Two of these hold the ends of a fixed gear pin in the plastic case of a servo, one in the deck and one in the cover, so 100,000 are needed a year.
- Pin: hardened steel dowel, 2 mm, tolerance m6, with tapered ends. It doesn't turn, and is pushed in by hand.
- Case: glass-filled nylon; the socket in the deck is 2 mm deep.
- Load: up to 250 N sideways from the pin, when the servo is stalled.
- In the deck, a rotating gear starts 2.35 mm above the socket's floor and may rub on the bush.
- A ball bearing 12 mm across sits in the same deck, 11.27 mm from the pin's axis.
- Greased surroundings.

The pin alone would press on the nylon with 250/(2 x 2) = 63 MPa and work loose. At 6 mm across, the bush brings that down to about 21 MPa over a 2 mm deep socket. It still leaves 2.3 mm of plastic between itself and the ball bearing.

It is 2.3 mm high, so it stands 0.3 mm above the deck, and the gear runs on brass instead of the moulding. The bore is 2.01 mm, a close sliding fit for the dowel. A 90 degree countersink at one end catches the pin's taper, which helps when it is pushed in through a gear.

Free-cutting brass suits bar turning at 100,000 a year: outside, knurl, bore and part-off take one set-up, so bore and outside are concentric. The knurl holds it in the plastic, and 0.2 mm chamfers start it in its socket.

CAD program (build123d, mm):

```python
"""Pin bush. Knurled outside, to hold in the moulding; the knurl isn't drawn, and BUSH_D is the size over it."""

from build123d import *

LEAD_IN = 0.3
BUSH_D = 6
BUSH_H = 2.3
BUSH_BORE = 2.01
BUSH_EDGE = 0.2
UP = (Align.CENTER, Align.CENTER, Align.MIN)

with BuildPart() as bush:
    Cylinder(BUSH_D / 2, BUSH_H, align=UP)
    chamfer(bush.edges().filter_by(GeomType.CIRCLE), BUSH_EDGE)
    with Locations((0, 0, BUSH_H)):
        CounterSinkHole(BUSH_BORE / 2, BUSH_BORE / 2 + LEAD_IN, BUSH_H, 90)

result = bush.part
```
